Needed: the centre piece of a humanoid robot's ankle, 20 a year. It lets the foot pitch and roll about two horizontal axes that cross at one point, the datum.

- Pitch axis: the shank's two cheeks have inner faces 29 mm to each side of the datum.
- Roll axis: the foot's two towers have inner faces 25 mm ahead of and behind it.
- Cheeks and towers are solid and can't be spread. Each holds a flanged bush, 10 mm bore and 10 mm long overall, whose 1 mm flange lies on the inner face. Screws can be put in from outside.
- A heel landing sends 4,800 N vertically through the joint.
- Stop: a 10 mm steel pin crosses between the cheeks, parallel to the pitch axis, 10.9 mm ahead of the datum and 20.9 mm above it. The piece pitches with the foot, and must meet this pin when the toes are 26° up, against 240 N m from the foot, which also pushes up on the piece with 4,800 N.

Journals in one piece with the cross couldn't enter solid cheeks, so four shoulder screws come in through the bushes. Each 10 mm shoulder sits 9.8 mm deep in a close-fitting seat, which takes the bending off the M8 thread. The stop loads them most: the front one takes 4,800 / 2 + 240 / 0.058 = 6,500 N, 5.1 mm out, and sees 6,500 × 5.1 / 98 = 340 MPa, so the screws are hardened.

The cross is 55.9 by 47.9 mm, which leaves 0.05 mm at each flange. It is 18 mm thick: a top face 9 mm above the axes meets the pin at 26°.

The contact is 19 mm from the pitch axis, so the stop force is 240 / 0.019 = 12.6 kN. The front arm alone would load the pin at mid-span and bend it. Two fingers, 6 mm wide, therefore bear beside the cheeks. Their roots see 6,300 × 10 / 324 = 195 MPa. I mill the piece from 42CrMo4 for these blows and for the pressure at the edges of the seats, with 6 mm radii in the inner corners.

The part in OpenSCAD (millimetres):

```openscad
// Ankle cross. Its two fingers run forward, toward -y, close to the cheeks, and stop it on the shank's pin with the toes 26 degrees up

$fn = 96;
eps = 0.01;

PITCH = 1.25;  // of the M8 thread

PIVOT_BUSH = [10, 12, 10, 18, 1];  // bore, outside, length, diameter and thickness of its flange
ANKLE_GAP = 29;
CROSS_HALF = 9;
STOP_REACH = 19;
STOP_FINGER = 6;
FOOT_GAP = 25;    // half the room between the foot's two towers
END_PLAY = 0.05;  // between the cross and the flange of each bush
CROSS = [for (gap = [ANKLE_GAP, FOOT_GAP]) gap - PIVOT_BUSH[4] - END_PLAY];  // half length along x and y
ANKLE_SCREW = [10, 20, 8, 8, 15];  // the shoulder screws that are its journals
CROSS_SEAT = 9.8;                  // how deep their shoulders stand in it
TAP_DEPTH = [10, 12];              // along x and y
FILLET = 6;

x = CROSS[0];
y = CROSS[1];
arm = CROSS_HALF;
finger = x - STOP_FINGER;
tip = STOP_REACH + 2.5;

// An outline from its right half.
module symmetric(half) {
    polygon(concat(half, [for (i = [len(half) - 1 : -1 : 0]) [-half[i][0], half[i][1]]]));
}

// A hole that runs from the origin toward -z.
module bore(d, depth) {
    translate([0, 0, -depth])
        cylinder(d = d, h = depth + eps);
}

// The seat of a shoulder screw, with its thread and tap drill below.
module screw_seat(depth) {
    bore(ANKLE_SCREW[0], CROSS_SEAT);
    translate([0, 0, -CROSS_SEAT]) {
        bore(ANKLE_SCREW[2], depth);
        bore(ANKLE_SCREW[2] - PITCH, depth + 2 * PITCH);
    }
}

difference() {
    translate([0, 0, -arm])
        linear_extrude(2 * arm)
            offset(r = -FILLET) offset(delta = FILLET)
                symmetric([
                    [arm, -y], [arm, -arm], [finger, -arm], [finger, -tip],
                    [x, -tip], [x, arm], [arm, arm], [arm, y]
                ]);

    for (side = [0, 1]) {
        mirror([side, 0, 0])
            translate([x, 0, 0])
                rotate([0, 90, 0])
                    screw_seat(TAP_DEPTH[0]);
        mirror([0, side, 0])
            translate([0, y, 0])
                rotate([-90, 0, 0])
                    screw_seat(TAP_DEPTH[1]);
    }
}
```
